Please design the long side member of a palletizing robot's welded skid; we need 600 a year. Measure from its front end and its underside.

It lies on two cross beams centred at 26 and 1,549 mm, and carries a 4 mm deck whose underside is 80 mm up. It runs 1,701 mm, from behind the deck's folded front to a 3 mm end plate. Four cross members meet its inner face, centred at 40, 414, 884 and 1,549. Two pallet stops, 25 mm in diameter, sit on its outer face at 184 and 894, 25 mm up, and a 40 mm wide sensor bracket at 134.

With the arm swung out, one member takes up to 2.9 kN near mid-span. Pallet-truck forks also lift the machine under it. The floor is damp and gets wiped daily.

The beams and the deck fix the height at 80 mm, which leaves width and wall to choose. I take square 80 x 80 x 3 tube in 304 stainless. It stands the damp floor without a coating, and its flat sides let cross members, stops and deck be welded on directly.

As a beam on two supports, 1,523 mm apart, it sees 2,900 x 1,523 / 4 = 1.1 million N mm. The section modulus is about 22,000 mm³, so the stress is 50 MPa, and the sag about 1.2 mm. An open channel of that height would twist under the pallet stops; the closed tube doesn't.

The piece is sawn square at both ends to 1,701 mm and has no holes. Everything on it is located by the welding jig, so left and right are the same piece.

The model, in build123d:

```python
"""Rail. z runs back from its front end; y is up, and its underside is at y = -40."""

from build123d import *

SKID_FRONT = -622
SKID_REAR = 1090
RAIL = 80
TUBE_WALL = 3
END_CAP_T, DECK_T = 3, 4
RAIL_FRONT = SKID_FRONT + 2 * DECK_T
RAIL_LEN = SKID_REAR - END_CAP_T - RAIL_FRONT
CUT = Mode.SUBTRACT
w = RAIL
h = RAIL
length = RAIL_LEN
wall = TUBE_WALL
r = 2 * TUBE_WALL

with BuildPart() as tube:
    with BuildSketch():
        RectangleRounded(w, h, r)
        RectangleRounded(w - 2 * wall, h - 2 * wall, r - wall, mode=CUT)
    extrude(amount=length)

result = tube.part
```
